A small servo rotor has surface magnets round a laminated core. One of these parts closes each end of the core and gives the balancer somewhere to add weight.

Datum: the core's end face and the shaft axis.

- Shaft seat: 20.03 mm diameter. At the front the part stands against a shoulder with a 0.9 mm wide grinding groove beside it; the shaft is 25 mm across for 6 mm beyond, then 31 mm.
- Core: 32 mm diameter. The magnets outside it reach 38 mm, and a fibre band is wound over magnets and end parts alike.
- It must not short-circuit the magnets' field.
- Correction is by putty, added from the end, at any of at least eight evenly spaced angles.
- Speed up to 4500 r/min, warm and dry.
- Up to 3 mm of length at each end; 40,000 a year.

A magnetic steel disc would lead flux from pole to pole across the magnets' ends, so the ring is stainless 304, blanked from sheet and then bored.

The bore is 19.98 mm, 0.05 mm tight on the seat. Thickness follows from the grinding groove: of 2 mm, 0.9 mm hangs over the groove and 1.1 mm still grips, which is more than half.

The outside is 38 mm, flush with the highest part of the magnets, so the band runs from ring to magnets without a step there.

Ten 3 mm holes stand on a 14.5 mm radius, one every 36°. They span 13 to 16 mm, between the shaft's 12.5 mm step and the magnets. So they stay open to the balancer and have the core as a floor. At the front the 31 mm collar, 6 mm away, hides most of each hole from straight ahead, so the putty goes in past its edge, at a slant of about 25°. Each takes about 14 mm³ of putty.

The part in CadQuery (millimetres):

```python
"""Balance ring S."""

import cadquery as cq

SEAT_OVER = 0.03
RING_FIT = 0.05
POLES = 10

seat = 20
balance_thick = 2
balance_hole = 3
rotor = 38

balance_bore = seat + SEAT_OVER - RING_FIT


def make_balance_ring():
    """Closes the core; balancing putty goes into its holes."""
    return (
        cq.Workplane("XY")
        .circle(rotor / 2)
        .circle(balance_bore / 2)
        .polarArray(rotor / 2 - 1.5 * balance_hole, 0, 360, POLES)
        .circle(balance_hole / 2)
        .extrude(balance_thick)
    )


result = make_balance_ring()
```
